A quadcopter's camera sits in a housing that the user tilts by hand from level to 60° down. The housing is split through its tilt axis; this is the top half. Origin: middle of the tilt axis, x across, y forward, z up, in mm.

- Camera module: 8 x 8, from y = 3 to 7, with a lens barrel of 7 reaching y = 12.5. A flat lead 5.6 wide leaves at the rear.
- Body ears: inner faces at x = ±14.5, bores 4.6 across, closed at ±17. In each bore a rubber ring, 3 inside and 1 thick, gives the friction.
- A fixed body pin, 2.2 across, points down over the origin and ends at z = 7. It has to limit the tilt both ways. Its rib above starts at z = 8.3.
- The lower half has 1.6 holes at x = ±9.7, y = 0, for 1.4 screws.
- Hand loads only.
- 100,000 a year.

A drum suits a housing that turns between two ears. Its radius is 8 mm, which keeps 0.3 mm to the rib above, and it ends at x = ±14.3, clear of the ears by 0.2 mm. I mould it in ABS with 1.1 mm walls.

The trunnions are 4.4 mm across and step down to 3 mm at their ends, where the rings sit. In the 4.6 mm bores the rings are squeezed by a fifth, and this holds the angle.

The fixed pin runs in a slot 2.6 mm wide, cut through the drum's wall from the top toward the rear. Its two ends stop the tilt at level and at 60°.

Ribs stand behind, beside, before and above the module, so the lens stays in line with its 7.3 mm hole in an 11 mm barrel. Half of the lead's slot is in the rear wall. Two posts with pilot holes take the screws from below.

Three fits need play, or a module slightly over size would hold the halves apart or have its lead pinched in the seam. The lens hole is 7.3 mm across, since one of 7 mm would have no play round the 7 mm lens barrel, and the ribs before the module stand as far apart. The lead's slot, in the rear wall and in the rib behind the module, is 6 mm wide, which leaves 0.2 mm on each side of the 5.6 mm lead. The ribs above the module start at z = 4.1 and leave 8.2 mm for its 8 mm between them and equal twins in the lower half; from z = 4 they would leave just 8 mm. I ask the lower half's designer for the same: a 7.3 mm hole and gap between the front ribs, a 6 mm slot, and ribs below the module that start 4.1 mm from the seam.

CAD program (CadQuery, mm):

```python
"""Camera upper."""

import math
import cadquery as cq

WALL = 1.1
DRAFT = 1.0
RIB_DRAFT = 0.6
RIB = 1.0
GAP = 0.1  # between mouldings that meet at a seam
PILOT_D = 1.1
POST_D = 3.2
CORD = 1.0  # the camera's friction rings, NBR
GROOVE_W = 1.3
SQUEEZE = 0.2
RUN = 0.2  # on the diameter of a moulded bearing
DRUM_R, DRUM_X = 8, 14.3
FACE_X, FACE_Y, FACE_Z = 7.2, 8.8, 7.4
BARREL_D = 11
BARREL_Y = 13
LENS_D = 7
TRUNNION_L, TRUNNION_RING = 2.6, 3
CAMERA_SCREW_X = 9.7
SENSOR_W, SENSOR_Y, LEAD_W = 8, (3, 7), 5.6
LENS_HOLE_D, LEAD_SLOT_W = LENS_D + 0.3, LEAD_W + 0.4  # with play for a module slightly over size
TILT = 60
TILT_PIN_D = 2.2


def tan(angle):
    return math.tan(math.radians(angle))


def brick(x0, x1, y0, y1, z0, z1):
    return cq.Workplane("XY", origin=(x0, y0, z0)).box(x1 - x0, y1 - y0, z1 - z0, centered=False)


def rib(x0, x1, y0, y1, z0, z1):
    """A rib that widens by the draft on its way to z1."""
    grow = 2 * (z1 - z0) * tan(RIB_DRAFT)
    return (
        cq.Workplane("XY", origin=((x0 + x1) / 2, (y0 + y1) / 2, z0))
        .rect(x1 - x0, y1 - y0)
        .workplane(offset=z1 - z0)
        .rect(x1 - x0 + grow, y1 - y0 + grow)
        .loft(ruled=True)
    )


def face_block(height, inset=0):
    """The block behind the camera's face, moved inward by inset and drawn in by the draft."""
    low, high = [
        cq.Sketch().rect(2 * (FACE_X - i), FACE_Y - 2 * i).vertices().fillet(1.5 - i)
        for i in (inset, inset + height * tan(DRAFT))
    ]
    return (
        cq.Workplane("XY", origin=(0, FACE_Y / 2, 0))
        .placeSketch(low, high.moved(cq.Location(cq.Vector(0, 0, height))))
        .loft(ruled=True)
    )


def seat_d(ring):
    """The bore that squeezes a friction ring of that size."""
    return ring + 2 * CORD * (1 - SQUEEZE)


def camera_skin():
    shoulder, end, ring = (seat_d(TRUNNION_RING) - RUN) / 2, DRUM_X + TRUNNION_L, TRUNNION_RING / 2
    right = [
        (DRUM_X - 0.1, DRUM_R),
        (DRUM_X, shoulder),
        (end - GROOVE_W, shoulder),
        (end - GROOVE_W, ring),
        (end, ring),
        (end, 0),
    ]
    left = [(-x, r) for x, r in right[::-1]]
    drum_profile = cq.Sketch().polygon([*right, *left, right[0]]).vertices(">Y").fillet(0.9)
    drum = cq.Workplane("XY").placeSketch(drum_profile).revolve(180, (0, 0, 0), (1, 0, 0))

    barrel_profile = (
        cq.Sketch()
        .polygon([(0, 6), (BARREL_D / 2, 6), (BARREL_D / 2 - 0.1, BARREL_Y - 0.1), (0, BARREL_Y + 0.05), (0, 6)])
        .vertices(">>X[-2]")
        .fillet(0.6)
    )
    barrel = cq.Workplane("XY").placeSketch(barrel_profile).revolve(180, (0, 0, 0), (0, -1, 0))

    face = face_block(FACE_Z).faces(">Z").edges().fillet(1.2)
    return drum.union(barrel).union(face)


def tilt_slot():
    """A pin of the upper body runs in this slot and ends the tilt both ways."""
    half, wide = TILT_PIN_D / 2 + 0.03, TILT_PIN_D + 2 * RUN
    reach = DRUM_R + 1
    middle, last = [
        (reach * math.cos(math.radians(a)), reach * math.sin(math.radians(a))) for a in (90 + TILT / 2, 90 + TILT)
    ]
    fan = (
        cq.Workplane("YZ")
        .lineTo(0, reach)
        .threePointArc(middle, last)
        .close()
        .extrude(wide / 2, both=True)
    )
    end = brick(-wide / 2, wide / 2, -half, half, 3, reach)
    core = cq.Workplane("YZ").circle(DRUM_R - 1.7).extrude(wide / 2 + 1, both=True)
    return fan.union(end).union(end.rotate((0, 0, 0), (1, 0, 0), TILT)).cut(core)


def camera_room():
    """The inside of a shell, the lens's hole and the flat lead's slot."""
    inner, barrel = DRUM_R - WALL, BARREL_D / 2 - WALL
    drum_room = (
        cq.Workplane("XY")
        .polyline([
            (WALL - DRUM_X, 0),
            (WALL + 0.15 - DRUM_X, inner),
            (DRUM_X - WALL - 0.15, inner),
            (DRUM_X - WALL, 0),
        ])
        .close()
        .revolve(180, (0, 0, 0), (1, 0, 0))
    )
    barrel_room = (
        cq.Workplane("XY")
        .polyline([
            (0, 6),
            (barrel, 6),
            (barrel - 0.1, BARREL_Y - WALL - 0.1),
            (LENS_HOLE_D / 2, BARREL_Y - WALL - 0.1),
            (LENS_HOLE_D / 2, 14),
            (0, 14),
        ])
        .close()
        .revolve(180, (0, 0, 0), (0, -1, 0))
    )
    lead_slot = brick(-LEAD_SLOT_W / 2, LEAD_SLOT_W / 2, -DRUM_R - 1, -DRUM_R + 2, 0, 0.5)
    return [drum_room, face_block(FACE_Z - WALL, WALL), barrel_room, lead_slot]


back = SENSOR_Y[0] - 0.05
shell = camera_skin()
for room in camera_room():
    shell = shell.cut(room)

# the camera's pocket, with ribs behind, beside, before and above it, and the screw bosses
side = SENSOR_W / 2 + GAP
for shape in (
    rib(1.6, 1.6 + RIB, back - 0.5, FACE_Y - 0.7, side, FACE_Z - 0.7),
    rib(LENS_HOLE_D / 2, side + RIB / 2, SENSOR_Y[1] + 0.08, FACE_Y - 0.6, 0, FACE_Z - 0.8),
    rib(side, side + RIB, back - 0.5, FACE_Y - 0.5, 0, FACE_Z - 0.7),
):
    shell = shell.union(shape).union(shape.mirror("YZ"))
shell = shell.union(rib(-side - RIB, side + RIB, back - RIB, back, 0, FACE_Z - 0.4))

screws = [(-CAMERA_SCREW_X, 0), (CAMERA_SCREW_X, 0)]
posts = (
    cq.Workplane("XY")
    .pushPoints(screws)
    .circle(POST_D / 2)
    .extrude(DRUM_R, taper=-RIB_DRAFT)
    .intersect(cq.Workplane("YZ").circle(DRUM_R - 0.5).extrude(DRUM_X, both=True))
)
pilots = cq.Workplane("XY").pushPoints(screws).circle((PILOT_D + 0.06) / 2).extrude(5, taper=RIB_DRAFT)

result = (
    shell.union(posts)
    .cut(brick(-LEAD_SLOT_W / 2, LEAD_SLOT_W / 2, back - 2, back + GAP, 0, 0.5))
    .cut(tilt_slot())
    .cut(pilots)
)
```
